This is the eye shield of a bicycle helmet, put on and pulled off by hand. Take as datum an upright axis inside the head and the level of three fixing studs, which stand radially at 0° and ±58°. Behind the shield, each stud carries a cup whose flat front face, 11.8 mm across, lies 99.8 mm from the axis. The stud's shank is 5.2 mm wide with flats 3 mm apart, its barbs are 6 mm across and must pass through, and its head is 10 mm in diameter; each stud needs some sideways freedom to find its magnet, but must not turn. The view should be at least 170 mm wide and reach 54 mm below stud level over the nose, while the helmet's shell begins 8.7 mm above that level. Expect grit, rain, sun, -20 to +50 °C, and pulls of 30 N. Yearly need: 60,000.

Polycarbonate survives flying grit and cold where acrylic would crack. It is injection moulded in a polished tool, gated at the top edge out of the view, and hard-coated against scratches.

The wall is an even 1.5 mm. The outer face has a radius of 101.5 mm round the head, so the inside clears the cups by 0.2 mm at the middle of their flat faces and by 0.03 mm at their left and right edges; upright it bows gently at 600 mm.

The outline is 196 mm across and about 79 mm high. It reaches 71 mm below the studs beside the nose and 61 mm over it, so the notch is 10 mm deep. The top edge, 8 mm above stud level, stays 0.7 mm short of the shell.

Each hole is 6.2 mm wide with flats 3.2 mm apart. The barbs pass, the flats stop the stud from turning, and the shank can shift 0.5 mm to either side.

CAD program (FreeCAD, mm):

```python
"""Shield."""

import math
import FreeCAD as App
import Part
from FreeCAD import Vector

VISOR_R, VISOR_BOW, VISOR_T, VISOR_TOP = 101.5, 600, 1.5, 8  # radii across and upright, thickness, top edge
VISOR_EDGE = [(93.5, 5.5), (96.5, -4), (98, -16), (96, -29), (88, -45), (70.5, -58.5), (51.5, -66), (27, -71), (12.5, -65.5), (0, -61)]  # from the corner to the nose
VISOR_CORNER = 90
STUD_TURN = 58
SHANK_D = 5.2
SHANK_FLATS = 3
SHANK_PLAY = 0.1
STUD_BARB = 0.3
BARB_R = SHANK_D / 2 + SHANK_PLAY + STUD_BARB


def lens_face(sweep=170):
    """The bowed surface of the shield's face, its normal pointing outwards."""
    low, high = -90, 30
    start, middle, end = [Vector(0, -VISOR_R + VISOR_BOW - math.sqrt(VISOR_BOW**2 - z * z), z) for z in (low, 0, high)]
    surface = Part.SurfaceOfRevolution(Part.Arc(start, middle, end), Vector(0, 0, 0), Vector(0, 0, 1))
    face = surface.toShape(0, math.radians(sweep))
    return face.rotated(Vector(0, 0, 0), Vector(0, 0, 1), -sweep / 2)


def stud_holes():
    """Holes with two flats, which keep the studs from turning and let each find its magnet sideways."""
    r = BARB_R + SHANK_PLAY
    y = SHANK_FLATS / 2 + SHANK_PLAY
    x = math.sqrt(r * r - y * y)
    depth = -(VISOR_R - 2.5)
    a, b, c, d = [Vector(px, depth, pz) for px, pz in ((-x, -y), (x, -y), (x, y), (-x, y))]
    wire = Part.Wire([
        Part.LineSegment(a, b).toShape(),
        Part.Arc(b, Vector(r, depth, 0), c).toShape(),
        Part.LineSegment(c, d).toShape(),
        Part.Arc(d, Vector(-r, depth, 0), a).toShape(),
    ])
    hole = Part.Face(wire).extrude(Vector(0, -4, 0))
    corners = [e for e in hole.Edges if abs(e.tangentAt(e.FirstParameter).y) > 0.99]
    hole = hole.makeFillet(0.5, corners)
    return [hole.rotated(Vector(0, 0, 0), Vector(0, 0, 1), turn) for turn in (-STUD_TURN, 0, STUD_TURN)]


# A second point close to each end makes the edge level at the corner and at the nose
LEAD = 0.01
nose_x, nose_z = VISOR_EDGE[-1]
points = [(VISOR_CORNER, VISOR_TOP), (VISOR_CORNER + LEAD, VISOR_TOP)]
points += VISOR_EDGE[:-1]
points += [(nose_x + LEAD, nose_z), (nose_x, nose_z)]
spline = Part.BSplineCurve()
spline.interpolate([Vector(x, 0, z) for x, z in points])
right = spline.toShape()
left = right.mirror(Vector(0, 0, 0), Vector(1, 0, 0))
top = Part.LineSegment(Vector(-VISOR_CORNER, 0, VISOR_TOP), Vector(VISOR_CORNER, 0, VISOR_TOP)).toShape()
outline = Part.Face(Part.Wire([top, right, left])).extrude(Vector(0, -(VISOR_R + 5), 0))

face = lens_face().common(outline).Faces[0]
shield = face.makeOffsetShape(-VISOR_T, 1e-5, fill=True)
for hole in stud_holes():
    shield = shield.cut(hole)

result = shield
Part.show(result)
```
